An underwater vehicle's fairing parts along a flat plane into two halves. Design the back half, on which the vehicle also stands ashore with 67 N. Volume: 1,000 a year.

Datum: the parting plane on the centreline, y aft.

- The other half's rim, half widths: 108 mm at y = −130; 134 at −95; 129 at −50; 102 at −7; 79 at 35; 67 at 96; 44 at 176.
- It offers bosses for 3.5 mm tapping screws at x, y = ±114, −110; ±92, −11; ±65, 72; ±37, 158. The last three pairs also clamp a 3.04 mm deck centred on the plane.
- Inside: a tube 101.6 mm across on the datum, wrapped in foam.
- Ducts 70 mm across nest at x = ±127, y = −60.
- Deck ears 40, 30 and 32 mm wide pass the rim at y = −60, 38 and 134. The first pair bends 60° into this half.
- On each side a motor lead, 3.6 mm across, passes the rim at y = 15, 6 mm into this half.
- Eight trim weights, 20 × 45 × 3.42 mm, are changed from outside, two to a place on one M4 screw, with fore and aft places at least 60 mm apart.
- It floods and drains.

A knock-resistant skin with many details, a thousand times a year, is a PC-ABS injection moulding. The wall is 2.5 mm, and the sides lean 1.5° or more so that it leaves the mould toward its crown.

Eight screw wells, 7.4 mm wide for 6.6 mm heads, end 2.5 mm short of the parting plane or the deck. Short screws then clamp both halves, and at six places the deck between them. A rib ties each well to the side wall.

The weights lie in four open pockets, 0.3 mm larger all round, at x = ±53 and y = −66 and 10. Leaving one out on each side at one end trims the pitch; a single one would also heel the vehicle. Each pocket has a brass M4 insert, because these screws are undone whenever the weights are changed. The skin curves away beside the aft pockets, to 43.7 mm from the parting plane at the outer edges of their weights. Floors at 42 mm would leave these edges 5 mm proud, where they can snag a line, so the aft floors lie at 36 mm, and two weights end at 42.8 mm. That still leaves 1.5 mm to the tube, too little for foam. The foam's designer is therefore asked to sink the aft recesses to 33.2 mm and to open them to the tube along their inner edges. The holes below them, for the insert bosses and the screws' ends, must go to 23.7 mm. This takes 16 cm³ more foam than floors at 42 mm would, about 0.1 N of lift.

Two bays of 37.5 mm radius let the front ducts nest into the hull. Notches pass the deck's ears with 1.2 mm at each side, and one more on each side, 7 mm wide, passes the motor lead. Three slots, 3 × 32 mm, let water through.

The part in CadQuery (millimetres):

```python
"""Back shell."""

import math

import cadquery as cq

SIDES = (1, -1)
DRAFT, PIN_DRAFT = 1, 0.7
AXIS_Z = 60
FULLNESS = 2.6
SHELL_DRAFT = 1.5
WALL = 2.5
HULL_ROWS = [(-130, 108, 50), (-113, 123, 55), (-95, 134, 58), (-80, 135, 59), (-50, 129, 60), (-24, 119, 60), (-7, 102, 60), (11, 83, 60),
             (35, 79, 60), (65, 75, 60), (96, 67, 59), (115, 57, 56), (134, 48, 53), (160, 46, 48), (176, 44, 43)]  # y, half width, half height
SCOOP_X = 123
SCOOP_R = 37.5
SCOOP_DRAFT = 2
SHELL_POSTS = [(114, -110, False), (92, -11, True), (65, 72, True), (37, 158, True)]  # x, y, whether it clamps the deck
SHELL_SCREW = 3.5
TUNNEL_D = 7.4
TUNNEL_WALL = 1.8
DRAINS, DRAIN_SIZE = [(x, -97) for x in (-38, 0, 38)], (3, 32)
WEIGHT = (20, 45, 3.42)
WEIGHT_CORNER = 3
WEIGHT_PLAY = 0.3
WEIGHT_POCKETS = [(53, -66, 46), (53, 10, 36)]  # x, y, floor; the aft ones lie deeper, to keep their weights under the skin
INSERT, INSERT_BOSS = (5.6, 8), 11  # the hole of an M4 heat-set insert, and its boss
FRONT_AT, MIDDLE_AT, REAR_AT = (127, -60, 12), (119, 30), (93, 134, 2)
PAD_Z = -8
LEAD_SLOT_W = 4.2
LEAD_FLOOR = 13
DECK_T = 3.04
FRONT_EAR_W = 40
REAR_EAR_W = 32
NOTCH_GAP = 1.2
MIDDLE_TAB_W = 30
LEAD_Z = LEAD_FLOOR + LEAD_SLOT_W / 2


def both_sides(body):
    """Each solid and its mirror image across x = 0."""
    return body.newObject(body.vals() + body.mirror("YZ").vals())


def round_piece(points, x, y, z=0):
    """A round piece that stands at x, y, z, from the (radius, z) points of its half section."""
    return cq.Workplane("XZ", origin=(x, y, z)).polyline(points).close().revolve(360, (0, 0, 0), (0, 1, 0))


def pin(x, y, d, z0, z1, draft=PIN_DRAFT):
    """A round boss or core pin, d across at z0, which widens toward z1 by the draft."""
    wide = d / 2 + abs(z1 - z0) * math.tan(math.radians(draft))
    return round_piece([(0, z0), (d / 2, z0), (wide, z1), (0, z1)], x, y)


def smooth(rows, count):
    """Evenly spaced rows on curves that pass through the given ones and never overshoot them."""
    steps = [math.hypot(b[0] - a[0], b[1] - a[1]) for a, b in zip(rows, rows[1:])]
    knots = [sum(steps[:k]) for k in range(len(rows))]
    rates = [[(v - u) / h for u, v in zip(a, b)] for a, b, h in zip(rows, rows[1:], steps)]
    slopes = [rates[0], *([2 * p * q / (p + q) if p * q > 0 else 0 for p, q in zip(a, b)] for a, b in zip(rates, rates[1:])), rates[-1]]
    out = []
    for s in (knots[-1] * i / (count - 1) for i in range(count)):
        k = min(sum(knot <= s for knot in knots), len(steps)) - 1
        t, h = (s - knots[k]) / steps[k], steps[k]
        out.append([(1 + 2 * t) * (1 - t) ** 2 * a + t * (1 - t) ** 2 * h * p + t * t * (3 - 2 * t) * b + t * t * (t - 1) * h * q
                    for a, b, p, q in zip(rows[k], rows[k + 1], slopes[k], slopes[k + 1])])
    return out


def arch(y, a, b, foot=0):
    """Half a superellipse across the hull, from +x over the crown at b to -x. It leans in by the shells' draft."""
    lean, points = abs(b) * math.tan(math.radians(SHELL_DRAFT)), []
    for t in (k * math.pi / 12 for k in range(13)):
        r = (abs(math.cos(t)) ** FULLNESS + abs(math.sin(t)) ** FULLNESS) ** (-1 / FULLNESS)
        points.append(cq.Vector((a - lean * r * math.sin(t)) * r * math.cos(t), y, foot + (b - foot) * r * math.sin(t)))
    ends = [cq.Vector(-lean, 0, way * (b - foot)) * (math.pi / 12) for way in SIDES]
    return cq.Edge.makeSpline(points, tangents=ends, parameters=list(range(13)), scale=False)


def hull_half(inset=0.0):
    """The hull above its parting plane. With an inset it is the room inside, which runs 1 past the rim and the ends."""
    rows, past, wires = smooth(HULL_ROWS, 30), 1 if inset else 0, []
    for k, (y, a, b) in enumerate(rows):
        before, after = rows[max(k - 1, 0)], rows[min(k + 1, len(rows) - 1)]
        a, b = (size - inset * math.hypot(1, (after[i] - before[i]) / (after[0] - before[0])) for i, size in ((1, a), (2, b)))
        y += past * ((k == len(rows) - 1) - (k == 0))
        rim = cq.Edge.makeLine(cq.Vector(-a, y, -past), cq.Vector(a, y, -past))
        wires.append(cq.Wire.assembleEdges([arch(y, a, b, -past), rim]))
    return cq.Workplane(obj=cq.Solid.makeLoft(wires))


def scoops(grow=0.0):
    """The two bays in which the front ducts nest. They widen with height."""
    reach, length = AXIS_Z + 5, 140
    sections = []
    for z in (-3, reach):
        r = SCOOP_R + grow + z * math.tan(math.radians(SCOOP_DRAFT))
        sections.append(
            cq.Workplane("XY", origin=(SCOOP_X, FRONT_AT[1], z))
            .moveTo(0, r)
            .threePointArc((-r, 0), (0, -r))
            .lineTo(length - SCOOP_R, -r)
            .lineTo(length - SCOOP_R, r)
            .close()
            .val()
        )
    return both_sides(cq.Workplane(obj=cq.Solid.makeLoft(sections, True)))


def notches(rows):
    """Openings in a shell's rim, from (y, width, height), through both sides."""
    right = []
    for y, width, height in rows:
        flare = height * math.tan(math.radians(3))
        outline = [(y - width / 2 - flare, -2), (y + width / 2 + flare, -2), (y + width / 2, height), (y - width / 2, height)]
        right.append(cq.Workplane("YZ", origin=(25, 0, 0)).polyline(outline).close().extrude(90).val())
    return both_sides(cq.Workplane().newObject(right))


def notch_rows(front, middle, rear):
    rows = [(FRONT_AT[1], FRONT_EAR_W, front), (MIDDLE_AT[1] - PAD_Z, MIDDLE_TAB_W, middle), (REAR_AT[1], REAR_EAR_W, rear)]
    return [(y, width + 2 * NOTCH_GAP, height) for y, width, height in rows]


BACK_NOTCHES = [*notch_rows(14, 2.3, 2.3), (MIDDLE_AT[1] - LEAD_Z, 7, 10)]


def post_foot(on_deck):
    return DECK_T / 2 if on_deck else 0


def drain_slots():
    return cq.Workplane().pushPoints(DRAINS).slot2D(DRAIN_SIZE[1], DRAIN_SIZE[0], 90).extrude(AXIS_Z)


def post_place(x, y):
    """A post's place, whose x points at the side wall."""
    before, after = (min(smooth(HULL_ROWS, 150), key=lambda row: abs(row[0] - y - step)) for step in (-4, 4))
    angle = round(-math.degrees(math.atan2(after[1] - before[1], after[0] - before[0])))
    return cq.Location(cq.Vector(x, y, 0), cq.Vector(0, 0, 1), angle)


def shell_posts(d, rib, draft):
    """Posts that stand on the deck or at the parting plane, and are tied to the side wall by a rib."""
    room, right = hull_half(WALL / 2), []
    height = AXIS_Z - 5
    widening = 2 * height * math.tan(math.radians(PIN_DRAFT))
    for x, y, on_deck in SHELL_POSTS:
        web = (
            cq.Workplane("XY", origin=(7, 0, post_foot(on_deck) + 0.5))
            .rect(14, rib)
            .workplane(offset=height)
            .rect(14 + widening, rib + widening)
            .loft(ruled=True)
        )
        post = pin(0, 0, d, post_foot(on_deck), AXIS_Z, draft).union(web)
        placed = cq.Workplane(obj=post.val().moved(post_place(x, y)))
        right += placed.intersect(room).solids().vals()
    return both_sides(cq.Workplane().newObject(right))


def shell_skin():
    return hull_half().cut(scoops()).cut(hull_half(WALL).cut(scoops(WALL)))


def insert_holes():
    """Straight as far as the insert reaches, and drafted beyond it."""
    r, length = INSERT[0] / 2, INSERT[1]
    section = [(0, 0), (r, 0), (r, -length), (r - length * math.tan(math.radians(DRAFT)), -2 * length), (0, -2 * length)]
    return both_sides(cq.Workplane().newObject([round_piece(section, *place).val() for place in WEIGHT_POCKETS]))


def tunnels():
    """Screw wells in the back shell"""
    right = [pin(x, y, TUNNEL_D, post_foot(on_deck) + WALL, AXIS_Z).val() for x, y, on_deck in SHELL_POSTS]
    return both_sides(cq.Workplane().newObject(right))


def weight_plan(play=0.0):
    return cq.Sketch().rect(WEIGHT[0] + 2 * play, WEIGHT[1] + 2 * play).vertices().fillet(WEIGHT_CORNER + play).reset()


def weight_pockets(grow=0.0):
    """Four pockets for the trim weights, open to the outside"""
    right = []
    for x, y, floor in WEIGHT_POCKETS:
        height = AXIS_Z - floor + grow + 1
        play = WEIGHT_PLAY + grow
        bottom = weight_plan(play)
        top = weight_plan(play + height * math.tan(math.radians(SHELL_DRAFT)))
        pocket = (
            cq.Workplane("XY", origin=(x, y, floor - grow))
            .placeSketch(bottom, top.moved(cq.Location(cq.Vector(0, 0, height))))
            .loft(ruled=True)
        )
        right.append(pocket.val())
    return both_sides(cq.Workplane().newObject(right))


def weight_bosses(d, length):
    right = [pin(x, y, d, floor - length, floor - 1, DRAFT).val() for x, y, floor in WEIGHT_POCKETS]
    return both_sides(cq.Workplane().newObject(right))


def screw_holes():
    points = [(s * x, y) for x, y, _ in SHELL_POSTS for s in SIDES]
    return cq.Workplane().pushPoints(points).circle((SHELL_SCREW + 0.4) / 2).extrude(2 * WALL)


def make_back_shell():
    """Built crown up, with the parting plane at z = 0. Ashore the vehicle stands on the crown, so there the shell is turned over"""
    return (
        shell_skin()
        .union(shell_posts(TUNNEL_D + 2 * TUNNEL_WALL, 9, PIN_DRAFT))
        .union(hull_half(WALL / 2).intersect(weight_pockets(WALL)))
        .union(weight_bosses(INSERT_BOSS, INSERT[1] + 1))
        .cut(tunnels())
        .cut(weight_pockets())
        .cut(insert_holes())
        .cut(screw_holes())
        .cut(notches(BACK_NOTCHES))
        .cut(drain_slots())
    )


result = make_back_shell()
```
